Job: turn a nut's rotation into the straight travel of a vacuum valve's stem, and stop that travel when the valve is open. Distances run outward from the stem's shoulder.

- Stem end: 9.95 mm diameter, 9.5 mm long, with a 4 mm cross hole at 4.5 mm. The stem can't turn.
- Nut: phosphor bronze, Tr16 × 5 (P2.5), left hand, two starts, 24 mm of thread. Its near face has a 17 mm countersink and stands at 50.9 mm when the valve is shut.
- Travel: 38.9 mm outward, ended by contact with that face.
- A position indicator with an M6 stud, 11 mm long, seats at 69.4 mm.
- The shut screw's inner end lies in a 24 mm bore.
- Load: 4 N·m from the nut, so at most 5 kN of thrust either way with friction neglected.
- Air side, greased, below 80 °C. Yearly need: 400.

The nut's face at 50.9 mm and the 38.9 mm of travel put the open stop at 12 mm. So the inner end is a boss 12 mm long. At 22 mm diameter it fits the 24 mm bore and bears on the nut's face outside the 17 mm countersink.

I turn it from 303, which cuts cleanly and runs well on bronze. The second start is cut half a turn after the first. A relief of 12.8 mm diameter and 10 mm length lets the threading tool run out before the boss.

The boss has a 10 mm socket, 10 mm deep, for the stem's end, and a 4 mm cross hole for a spring pin. Pushing goes through the stem's shoulder; the pin takes torque and pull.

The outer end is drilled 14.5 mm deep for the indicator's M6 stud. Even if the full 5 kN reached that section, the ring between 6 and 13 mm would see only about 48 MPa.

CAD program (CadQuery, mm):

```python
"""Lead screw."""

from math import acos, asin, atan2, copysign, cos, degrees, radians, sin, sqrt, tan

import cadquery as cq

SEAT_PROUD = 0.5
CASE_T = 37
WALL = 3
MOUTH_X = -259
PLATE_T = 15
ROOM_T = CASE_T - 2 * WALL
JOINT_X = MOUTH_X - PLATE_T
DRIVE_OFF = -54
TENON_D = 10
TENON_L = 9.5
THREAD_D, LEAD, STARTS, THREAD_TIP, THREAD_ANGLE = 16, 5, 2, 0.9, 30
SCREW_ROOT = 13
ENGAGED = 18.5
BOSS_D, BOSS_H, RELIEF_D, RELIEF_L = 22, 12, 12.8, 10
CROSS_PIN = 4
CROSS_PIN_AT = 4.5
INDICATOR_DRILLED = 14.5
GATE_TRAVEL, OVER_CENTRE = 163, 3
ANCHOR_OFF = -82
ANCHOR_H = 13
UPPER_L, PUSH_HOLE = 146, (24.5, 22)  # shut, the stem link lies in line with the stem
LOWER_L = 98
WRIST_OFF = -10
STEM_LINK_L = 22
GATE_T = 7
GATE_GAP, LIFT = 0.05, 2.5  # the seat is the gate's metal stop
PIN_H = 7
TOGGLE_L = 10
TOGGLE_ANGLE = 70


def polar(length, angle):
    return cq.Vector(length * cos(radians(angle)), length * sin(radians(angle)))


def heading(v):
    return degrees(atan2(v.y, v.x))


GATE_Y = SEAT_PROUD + GATE_GAP - ROOM_T / 2
CENTRE = cq.Vector(0, GATE_Y + GATE_T + PIN_H)
HEEL = CENTRE + polar(TOGGLE_L, 180 - TOGGLE_ANGLE)
TOGGLE_FLAT = degrees(asin(sin(radians(TOGGLE_ANGLE)) - LIFT / TOGGLE_L))
OVERRUN = polar(TOGGLE_L, TOGGLE_FLAT).x + HEEL.x
ANCHOR = cq.Vector(JOINT_X + ANCHOR_H, ANCHOR_OFF)
LOCKED = cq.Vector(UPPER_L, 0) + polar(LOWER_L, OVER_CENTRE)
WRIST = cq.Vector(ANCHOR.x + sqrt(LOCKED.Length**2 - (WRIST_OFF - ANCHOR_OFF) ** 2), WRIST_OFF)


def linkage(wrist):
    """The place of the stem pin."""
    span = wrist - ANCHOR
    swing = degrees(acos((UPPER_L**2 + span.Length**2 - LOWER_L**2) / (2 * UPPER_L * span.Length)))
    angle = heading(span) + (-swing if wrist == WRIST else swing)
    push = ANCHOR + polar(PUSH_HOLE[0], angle) + polar(PUSH_HOLE[1], angle + 90)
    return cq.Vector(push.x - sqrt(STEM_LINK_L**2 - (push.y - DRIVE_OFF) ** 2), DRIVE_OFF)


FORK = linkage(WRIST)
FORK_OPEN = linkage(WRIST - cq.Vector(GATE_TRAVEL + OVERRUN, 0))
STROKE = round(FORK.x - FORK_OPEN.x, 1)
SCREW_L = BOSS_H + STROKE + ENGAGED


def thread_grooves(root, crest, start, end):
    """Single left-hand turns of the groove, a pitch apart from start to end."""
    out = (crest - root) * 0.56
    wide = THREAD_TIP / 2 + abs(out) * tan(radians(THREAD_ANGLE / 2))
    helix = cq.Wire.makeHelix(LEAD, LEAD, root / 2, lefthand=True)
    turn = (
        cq.Workplane("XZ")
        .polyline(
            [
                (root / 2, THREAD_TIP / 2),
                (root / 2 + out, wide),
                (root / 2 + out, -wide),
                (root / 2, -THREAD_TIP / 2),
            ]
        )
        .close()
        .sweep(helix, isFrenet=True)
        .val()
    )
    step = copysign(LEAD / STARTS, end - start)
    return [
        turn.moved(cq.Location((0, 0, start + n * step)))
        for n in range(int((end - start) / step) + 1)
    ]


grooves = thread_grooves(SCREW_ROOT, THREAD_D, SCREW_L, BOSS_H + RELIEF_L - LEAD - 1)

screw = (
    cq.Workplane("XY")
    .circle(BOSS_D / 2)
    .extrude(BOSS_H)
    .faces(">Z")
    .workplane()
    .circle(RELIEF_D / 2)
    .extrude(RELIEF_L)
    .faces(">Z")
    .workplane()
    .circle(THREAD_D / 2)
    .extrude(SCREW_L - BOSS_H - RELIEF_L)
    .faces(">Z")
    .edges()
    .chamfer((THREAD_D - RELIEF_D) / 2)
    .faces("<Z")
    .workplane()
    .hole(TENON_D, TENON_L + 0.5)
    .faces(">Z")
    .workplane()
    .hole(6, INDICATOR_DRILLED)
)
cross_hole = (
    cq.Workplane("XZ", origin=(0, 0, CROSS_PIN_AT))
    .circle(CROSS_PIN / 2)
    .extrude(BOSS_D, both=True)
)
screw = screw.cut(cross_hole)
for groove in grooves:
    screw = screw.cut(groove)

result = screw
```
